A PTFE insulator in a plasma torch has a flange 42 across and 5 thick, with a 26 mm boss rising from its middle. Three M3 screws on a 17 mm radius, 120 degrees apart, hold it down over spring washers with 1.5 kN in all. PTFE creeps under load, so the force has to be spread; the torch runs warm with ozone about, and 200 sets are built a year.

Spring washers alone would press on about 90 mm² of PTFE, or 17 MPa, and sink in. A ring over the whole flange brings that down: 42 outside and 26.4 inside, less three holes, leaves about 810 mm² and 1.9 MPa on average.

Ozone does not attack 304 stainless, but two millimetres of it bow between the screws. Taken as a strip on PTFE with a modulus of 500 MPa, the ring presses with about 4 MPa beside each screw and with little midway. That is still under a quarter of 17 MPa. The bending stress at the holes is some 250 MPa, and rises towards 430 as creep evens the pressure out; annealed 304 yields at about 210. The sheet must therefore be ordered quarter-hard, which yields at about 500 MPa. The inside clears the boss by 0.2 all round, so the ring drops on and centres itself well enough for its 3.4 mm holes to meet the screws. At least 2.1 of metal remains beside each hole.

The shape is flat, so laser cutting finishes it.

The part in CadQuery (millimetres):

```python
"""Clamp ring. Z counts up from the underside of the torch's lower flange; the ring lies on the insulator's flange at z = 117."""

import cadquery as cq

CLEARANCE = {3: 3.4, 4: 4.5, 5: 5.5, 6: 6.6, 8: 9}

THIN_PLATE = 2
FLANGE_T = 12
BODY_L = 88
UPPER_FLANGE_Z = FLANGE_T + BODY_L
HOOD_Z = UPPER_FLANGE_Z + FLANGE_T
HEAD_FLANGE = 42
HEAD_FLANGE_T = 5
HEAD_BOSS = 26
CLAMP_RING_Z = HOOD_Z + HEAD_FLANGE_T

clamp = (
    cq.Workplane("XY", origin=(0, 0, CLAMP_RING_Z))
    .circle(HEAD_FLANGE / 2)
    .circle((HEAD_BOSS + 0.4) / 2)
    .extrude(THIN_PLATE)
    .faces(">Z")
    .workplane(origin=(0, 0, 0))
    .polarArray(17, 90, 360, 3)
    .hole(CLEARANCE[3])
)

result = clamp
```
